A solenoid valve sits high in a chiller cabinet, brazed into thin copper pipes that would tire if they had to carry it. This part carries it from the cabinet's floor and leads a bundle of wires down.

- Valve: 250 g, with its centre of mass about 25 mm in front of its flat, upright back. The back's middle is 251 mm above the floor.
- In the back are two M4 threads, 7 mm deep, on a diagonal that rises away from the neighbouring valve: ±8 mm across, ±9 mm up.
- Floor: one M6 nut, 18 mm behind the plane of the valve's back, on the same centre line.
- Another valve begins 29 mm to one side.
- Three push-in cable-tie mounts for 4.8 mm holes in sheet up to 1.6 mm thick, 75, 165 and 200 mm above the floor; the middle one sits 11 mm off centre, away from the other valve.
- The pipes are already brazed when it is fitted.
- 3,000 a year; hidden inside.

The weight is small: 2.5 N at 25 mm bends the upright with 62 N·mm. A strip 36 × 1.5 mm has a section modulus of 13.5 mm³, so the stress is about 5 MPa, even across a hole. One L-shaped strip is enough. I cut it by laser from galvanised DX51D and bend it once; nobody sees it, so it needs no paint.

The strip is soft front to back, about 0.4 N/mm at the valve. That suits this job. The brazed pipes already fix where the valve is, and a stiff post would force them when its screws were tightened. It would be a poor support for a valve with no pipes.

At 36 mm wide it stays 11 mm from the neighbouring valve. The foot is 30 mm long with a 7 mm hole for the M6 bolt, which takes up small errors in the pipes. Three 4.8 mm holes are there for the tie mounts, which set the sheet's thickness. They grip 1.6 mm at most: a 2 mm strip would be 0.4 mm too thick, and their barbs wouldn't snap open behind it. So the sheet is 1.5 mm.

CAD program (build123d, mm):

```python
"""Valve stand, drawn where it stands in the cabinet: the floor is at z = 20, the valve's back at x = 395 and the centre line at y = 125. The other valve lies towards -y."""

from build123d import *

X = Vector(1, 0, 0)
Y = Vector(0, 1, 0)
Z = Vector(0, 0, 1)
SIDES, CUT, UP = (-1, 1), Mode.SUBTRACT, (Align.CENTER, Align.CENTER, Align.MIN)
L = 655
H = 514
T, TB, R = 1.2, 2, 2  # panel sheet, base sheet, inside bend radius
CLINCH = {4: (5.4, 7.9, 2), 6: (8.7, 11, 4)}  # self-clinching nuts: hole, body, height
DECK = 20
BULK, WRAP = 44.6, L - 43  # front face of the bulkhead, front edge of the rear panel
BACK, REAR_IN = BULK + T, L - T
EAR_Y = 168
EAR_Z = 490
FRONT_SCREW_Z = (100, 300)
SLOT_Z = (38, 367)
LID_PIN_X = 21
LID_PIN_Y = 127
LOOM_Y = 101
ACCESS_SCREW = (128, 501)
COIL_Z = 155
FIN = 0.15
FIN_PITCH = 3
FINS = 79
COIL_HW = ((FINS - 1) * FIN_PITCH + FIN) / 2
COIL_SCREW = (141, 95)
SHROUD_SCREW = (118, 80)
FAN_MOTOR_X = 197
COMP_X = 300
COMP_FEET = [(COMP_X + u, v, DECK) for u in (-50.8, 50.8) for v in (-82.5, 82.5)]  # 4 x 6.5 inch
EVAP_Z = 348
FOAM = 10
LOW_Z = EVAP_Z - 77
SOLENOID = Vector(385, 125, LOW_Z)
STAND_X = SOLENOID.X + 10
STAND_T = 1.5  # the stand's sheet; its push-in tie mounts grip 1.6 at most
TANK_Z = (325, 452)
SHELF_Z = TANK_Z[0] - FOAM
LEG_X = 402
LEG_Y = -70
PUMP = Plane((518, 5, DECK + 76.2), (1, 0, 0), (0, 1, 0))  # NEMA 48 shaft height
MOTOR_FEET = [(PUMP.origin.X + u, v, DECK) for u in (-54, 54) for v in (-125, -55)]
MAINS = Vector(L, 0, 190)
FOOT_BOLTS = [(58, y, DECK) for y in (-135, 0, 135)]
FAN_BOLTS = [(FAN_MOTOR_X, s * 77, DECK) for s in SIDES]
LEG_BOLT, STAND_BOLT = (LEG_X + 16, LEG_Y, DECK), (STAND_X + 18, SOLENOID.Y, DECK)
VALVE_SCREWS = [(STAND_X, SOLENOID.Y + s * 8, LOW_Z + s * 9) for s in SIDES]
BASE_SCREWS = [(L, y, 8.5) for y in (-140, 0, 140)]
SHELF_SCREWS = [(L, y, SHELF_Z - 16) for y in (-140, -25)]
LID_SCREWS = [(L, s * 150, H - 12) for s in SIDES]
MAINS_SCREWS = [MAINS + (0, 0, s * 36) for s in SIDES]
ACCESS_SCREWS = [(BACK, s * ACCESS_SCREW[0], ACCESS_SCREW[1]) for s in SIDES]
COIL_SCREWS = [(BACK, s * COIL_SCREW[0], COIL_Z + k * COIL_SCREW[1]) for s in SIDES for k in SIDES]
LID_PINS = [(LID_PIN_X, s * LID_PIN_Y, H) for s in SIDES]
SHROUD_SCREWS = {s: [(SHROUD_SCREW[0], s * (COIL_HW + T), COIL_Z + k * SHROUD_SCREW[1]) for k in SIDES] for s in SIDES}
NUTS = {  # by panel: thread, sheet, the screws' way, places on the face that they enter
    "Base": [(6, TB, -Z, [*FOOT_BOLTS, *FAN_BOLTS, *COMP_FEET, *MOTOR_FEET, LEG_BOLT, STAND_BOLT]), (4, TB, -X, [(REAR_IN, y, z) for _, y, z in BASE_SCREWS])],
    "Bulkhead": [(4, T, -X, COIL_SCREWS + ACCESS_SCREWS), (4, T, -Z, [(x, y, H - T) for x, y, _ in LID_PINS])],
    "Front panel": [(4, T, -X, [(BULK, s * EAR_Y, z) for s in SIDES for z in (*FRONT_SCREW_Z, EAR_Z)])],
    "Rear panel": [(4, T, -X, LID_SCREWS + MAINS_SCREWS)],
    "Right panel": [(4, T, -X, [(WRAP, -EAR_Y, EAR_Z)])], "Left panel": [(4, T, -X, [(WRAP, EAR_Y, EAR_Z)])],
    "Shelf": [(4, TB, -X, [(REAR_IN, y, z) for _, y, z in SHELF_SCREWS])],
    "Coil plate-1": [(4, T, -Y, SHROUD_SCREWS[1])], "Coil plate-2": [(4, T, Y, SHROUD_SCREWS[-1])]}
EARTHS = {  # panel, the stud's foot, its way, sheet, and the way that each terminal on it points; paint is masked round each
    "supply": ("Base", (632, -20, DECK - TB), Z, TB, [-Y]),  # the supply's earth has this stud to itself
    "base": ("Base", (632, 20, DECK - TB), Z, TB, [Y]),
    "stand": ("Base", (460, 162, DECK - TB), Z, TB, [-X]),
    "pump": ("Base", (472, 125, DECK - TB), Z, TB, [Y * 0.6 - X, -Y * 0.6 - X]),
    "motors": ("Base", (285, 160, DECK - TB), Z, TB, [X, -X]),
    "rear": ("Rear panel", (L, 20, 60), -X, T, [Y]),
    "rim": ("Rear panel", (L, 150, 470), -X, T, [-Y]),
    "bulkhead": ("Bulkhead", (BACK, 150, 420), -X, T, [-Y - Z * 0.5, -Z]),
    "console": ("Bulkhead", (BACK, 150, 440), -X, T, [-Y]),
    "access": ("Access panel", (BACK, 0, 503), X, T, [-Y - Z]),
    "right": ("Right panel", (125, -171, H), -Z, T, [Y]),
    "left": ("Left panel", (125, 171, H), -Z, T, [-Y]),
    "top": ("Top", (L + T, 120, H + 9), -X, T, [-Y]),
    "front": ("Console floor", (28, 130, SLOT_Z[1] + 3), Z, T, [Y - X * 0.6])}
MOUNT_HOLE = 4.8
PUSH_MOUNTS = {  # nylon saddles for cable ties, which keep the wires off the steel: panel, place on its face, the side that it stands on, the wires' way
    "mains": ("Bulkhead", (BULK, LOOM_Y, 430), -X, Z),
    "stand 1": ("Valve stand", (STAND_X + STAND_T, SOLENOID.Y, 220), X, Z), "stand 2": ("Valve stand", (STAND_X + STAND_T, SOLENOID.Y, 95), X, Z),
    "deck 1": ("Base", (360, 155, DECK), Z, X), "deck 2": ("Base", (215, 130, DECK), Z, X), "deck 3": ("Base", (110, -162, DECK), Z, X), "deck 4": ("Base", (230, -138, DECK), Z, X),
    "leg": ("Shelf", (LEG_X + TB, LEG_Y, 235), X, Z), "shelf": ("Shelf", (540, -55, SHELF_Z - TB), -Z, X),
    "leg edge": ("Shelf", (LEG_X + TB, LEG_Y - 15, 275), X, Y - Z * 0.5), "stand edge": ("Valve stand", (STAND_X + STAND_T, SOLENOID.Y + 11, 185), X, Y - Z * 0.5)}


def toward(at, way, x=None):
    return Location(Plane(Vector(at), x_dir=x, z_dir=Vector(way)))


def rods(d, length, way, *places, mode=Mode.ADD):
    with Locations(*[toward(p, way) for p in places]):
        Cylinder(d / 2, length, align=UP, mode=mode)


def holes(d, depth, way, *places):
    rods(d, depth, way, *places, mode=CUT)


def rounded(p, radii):
    """Lines through the points p, with a radius at each corner."""
    at = p[0]
    for a, b, c, r in zip(p, p[1:], p[2:], radii):
        u, v = (b - a).normalized(), (c - b).normalized()
        back = r * (u - v).length / (u + v).length
        Line(at, b - u * back)
        TangentArc(b - u * back, at := b + v * back, tangent=u)
    Line(at, p[-1])


def bent(plane, corners, span, t=T, r=R):
    """A bent strip from the corners of one of its faces; the sheet lies to their left."""
    p = [Vector(c) for c in corners]
    left = [Z.cross(b - a).normalized() for a, b in zip(p, p[1:])]
    other = [c + (m + n) * (t / (1 + m.dot(n))) for c, m, n in zip(p, left[:1] + left, left + left[-1:])]
    radii = [r + t * (m.cross(n).Z > 0) for m, n in zip(left, left[1:])]
    with BuildSketch(plane.offset(min(span))) as s:
        with BuildLine():
            rounded(p, radii)
            rounded(other, [2 * r + t - q for q in radii])
            Line(p[0], other[0])
            Line(p[-1], other[-1])
        make_face()
    extrude(s.sketch, abs(span[1] - span[0]), dir=plane.z_dir)


def fixings(panel):
    """The holes for a panel's clinch nuts, earth studs and tie mounts."""
    for d, t, way, places in NUTS.get(panel, []):
        holes(CLINCH[d][0], t, way, *places)
    for on, at, way, t, _ in EARTHS.values():
        if on == panel:
            holes(4, t, way, at)
    for on, at, side, _ in PUSH_MOUNTS.values():
        if on == panel:
            holes(MOUNT_HOLE, TB, -side, at)


with BuildPart() as p:
    bent(Plane.XZ, [(STAND_X, LOW_Z + 18), (STAND_X, DECK), (STAND_X + 30, DECK)], (-SOLENOID.Y - 18, -SOLENOID.Y + 18), STAND_T)
    holes(4.8, STAND_T, X, *VALVE_SCREWS)
    holes(7, STAND_T, Z, STAND_BOLT)
    fixings("Valve stand")

result = p.part
```
